Four hand screws clamp the removable tray of a laboratory shaker to its table. This is the grip on each screw.

- It holds a bought M4 × 12 hexagon bolt, whose head is 7 mm across flats and 2.8 mm thick. The bolt must neither turn in the grip nor pull out.
- 7 mm of thread must project from the grip's end face, to pass the tray's tab, the table's skirt and a nut behind it.
- The end face presses on the tab, on both sides of an open slot 5.2 mm wide.
- Tightened by gloved fingers, without tools, to between 0.3 and 0.5 N m. At 0.5 N m the clamping force is about 500 / (0.2 × 4) = 625 N.
- The machine's cover lies 18.5 mm below the screw's axis and must not be touched.
- It shakes at 13 Hz, at 5 to 40 °C, and is wiped with alcohol or detergent.
- 12,000 are needed each year.

Moulding the grip straight over the bolt's head locks the two together without glue or a press fit. The hexagon cannot turn in the plastic, and 2.2 mm of material behind it closes it in. The hexagon starts 5 mm from the end face, so 12 − 5 = 7 mm of thread projects.

A neck 9.4 mm across bears on the tab. The slot takes away about half its face, leaving some 33 mm²; 625 N on that is 19 MPa, and 21 MPa on the 30 mm² under the bolt's hexagon. Glass-filled nylon carries this easily; repeated wiping is to be tested.

The grip is 15.5 mm across its 16 rounded ribs, which give a wet glove something to hold. At that width 0.5 N m takes 500 / 15.5 = 32 N from each of two fingers. It also stays 18.5 − 7.75 = 10.75 mm above the cover. The whole head is 10 mm long, with its outer edge rounded by 1 mm.

CAD program (build123d, mm):

```python
"""Thumbscrew head."""

from functools import cache
from build123d import *

THUMB_D = 15.5
THUMB_H = 10
THUMB_NECK = 3
THUMB_RIBS = 16
THUMB_BURIED = 5
UP = (Align.CENTER, Align.CENTER, Align.MIN)
DOWN = (Align.CENTER, Align.CENTER, Align.MAX)


@cache
def thumbscrew_outside():
    r = THUMB_D / 2
    with BuildPart() as head:
        Cone(4.7, 5, THUMB_NECK, align=UP)
        with Locations((0, 0, THUMB_NECK)):
            Cone(r - 0.5, r - 0.7, THUMB_H - THUMB_NECK, align=UP)
        fillet(head.edges().group_by(Axis.Z)[-1], 1)
        with Locations((0, 0, THUMB_NECK)), PolarLocations(r - 0.8, THUMB_RIBS):
            Cone(0.8, 0.7, THUMB_H - THUMB_NECK - 1.5, align=UP)
    return head.part


def make_hexagon(d, across, height, length=0):
    """A bolt, or without length a nut."""
    with BuildPart() as hexagon:
        with BuildSketch():
            RegularPolygon(across / 2, 6, major_radius=False)
        extrude(amount=height)
        if length:
            Cylinder(d / 2, length, align=DOWN)
        else:
            Hole(d / 2)
    return hexagon.part


def make_thumbscrew_stud():
    return make_hexagon(4, 7, 2.8, 12)


with BuildPart() as head:
    add(thumbscrew_outside())
    add(Pos(0, 0, THUMB_BURIED) * make_thumbscrew_stud(), mode=Mode.SUBTRACT)

result = head.part
```
